- What it does: carries a motor's turning from the rear of a robot's forearm to gears in the wrist.
- Ends: a steel sleeve is welded into each. The sleeve has a spigot of 29.96 mm, 24 mm long, behind a collar of 34 mm. The two collars' inner faces lie 900 mm apart.
- Support: only on short splines inside the two sleeves, at most 920 mm apart, which don't hold it straight.
- Torque: 28 N m at peak, in both directions.
- Speed: up to 4,750 rpm. It mustn't whirl.
- Room: it is put in through a bore of 42 mm.
- 200 a year, two in each robot; dry, inside a casting.

Whirling decides this shaft, not torque. A solid bar of 34 mm on supports 920 mm apart whirls at about 4,900 rpm, barely above the motor's top speed. A tube of 34 x 2 mm keeps 39 % of its stiffness at 22 % of its weight. It whirls at about 6,500 rpm, a third above what it will see.

The 2 mm wall follows from the sleeves: the bore of 30 takes their spigots, and the outside lies flush with their 34 mm collars. That makes a plain weld at the joint, and leaves 4 mm all round in the 42 mm bore.

28 N m twists the tube to only 9 N/mm², so S355 is ample, and it welds well.

Precision tube comes true enough in wall and outside, but its bore may be 0.15 mm off either way, and the spigots have only 0.04 mm of play. It is cut to 900 mm and faced, each end is reamed to 30 mm, 25 mm deep, where the bore is tight, and the edges are chamfered. In a wide bore a spigot may sit up to 0.1 mm off centre, which the balancing makes good. After welding, the whole shaft is straightened and balanced, since any bow would shake it, then blackened.

CAD program (OpenSCAD, mm):

```openscad
// Drive shaft. A thin tube with a sleeve welded in each end, straightened and balanced. It would whirl at 6,450 rpm; the motors reach 4,750.

$fn = 96;

FOREARM_LENGTH = 1200;
LEAD = 0.5;  // lead-in chamfers on turned pieces
SPIGOT_HIGH = 4;
SHAFT_SHOULDER = SPIGOT_HIGH + 2;
ARM_BACK = -195;
ARM_FRONT = 764;
ROOT_BACK = ARM_FRONT - FOREARM_LENGTH;
PINION_SHOULDER = ROOT_BACK - 4;
COUPLING = 34;
COUPLING_LONG = 48;
END_PLAY = 0.5;
DRIVE_TUBE_BORE = 30;
SHAFT_ENDS = [ARM_BACK - FOREARM_LENGTH + SHAFT_SHOULDER + END_PLAY, PINION_SHOULDER - END_PLAY];
SHAFT_LONG = SHAFT_ENDS[1] - SHAFT_ENDS[0] - COUPLING_LONG;

// The (radius, level) profile of a turned tube, with a lead-in on each free edge.
module tube_profile(outside, inside, long, lead = LEAD) {
    r = outside / 2;
    bore = inside / 2;
    polygon([
        [bore + lead, 0], [r - lead, 0],
        [r, lead], [r, long - lead],
        [r - lead, long], [bore + lead, long],
        [bore, long - lead], [bore, lead]
    ]);
}

rotate_extrude()
    tube_profile(COUPLING, DRIVE_TUBE_BORE, SHAFT_LONG);
```
